Eight welded pads on the robot's frame carry the 12 mm steel base of its lift, and no two pads end at quite the same height. Design the packing that goes between pad and base.

Datum: the point midway between a pad's two M12 screws. The screws stand 20 mm to either side of it, in 13.5 mm holes in the base. The pad's top is 72 mm along the line of screws and 50 across, with its centre 7 mm to one side of that line. At four pads a 6 mm pin passes through the datum; its hole is reamed once the screws are tight.

The nominal gap is 2 mm, and all eight seats must end within 0.1 mm of one plane. Each screw clamps with 46 kN and passes up to 5 kN sideways by friction. Packing may stand out 3 mm round the pad at most. Indoor use; 1,200 a year.

Friction carries the side load, so the packing must be hard, flat and as large as the pad. Loose washers would leave most of the seat open. I cut the pad's full 72 × 50 outline from DC01 sheet with a laser, deburr it and zinc plate it thinly.

Two screws press with 92 kN on about 3,120 mm², or 29 MPa, which mild steel takes without creeping.

The nominal piece is 2 mm thick. The same outline cut from other sheet makes up whatever each pad measures.

All three holes are 14 mm. That clears the M12 screws, and it keeps the shim away from the reamer at the pin, so one piece serves pinned and unpinned pads. Steel 6 mm wide remains between the holes, and 9 mm at the ends.

The model, in build123d:

```python
"""Pad shim."""

from build123d import *

PAD_Y = 200
PAD_L = 72
PAD_W = 50
PAD_SCREW_Y = 232
PAD_PITCH = 40
SHIM_T, SHIM_HOLE = 2, 14  # nominal: each pad is measured on the coated frame and gets the shims that bring all eight within 0.1 of one plane


def pair(pitch):
    return [(-pitch / 2, 0), (pitch / 2, 0)]


def rail_pad():
    """Its origin lies between its screws."""
    with BuildSketch() as outline:
        with Locations((0, PAD_Y + PAD_W / 2 - PAD_SCREW_Y)):
            RectangleRounded(PAD_L, PAD_W, 4)
    return outline.sketch


with BuildPart() as shim:
    extrude(rail_pad(), amount=SHIM_T)
    with Locations((0, 0), *pair(PAD_PITCH)):
        Hole(SHIM_HOLE / 2)

result = shim.part
```
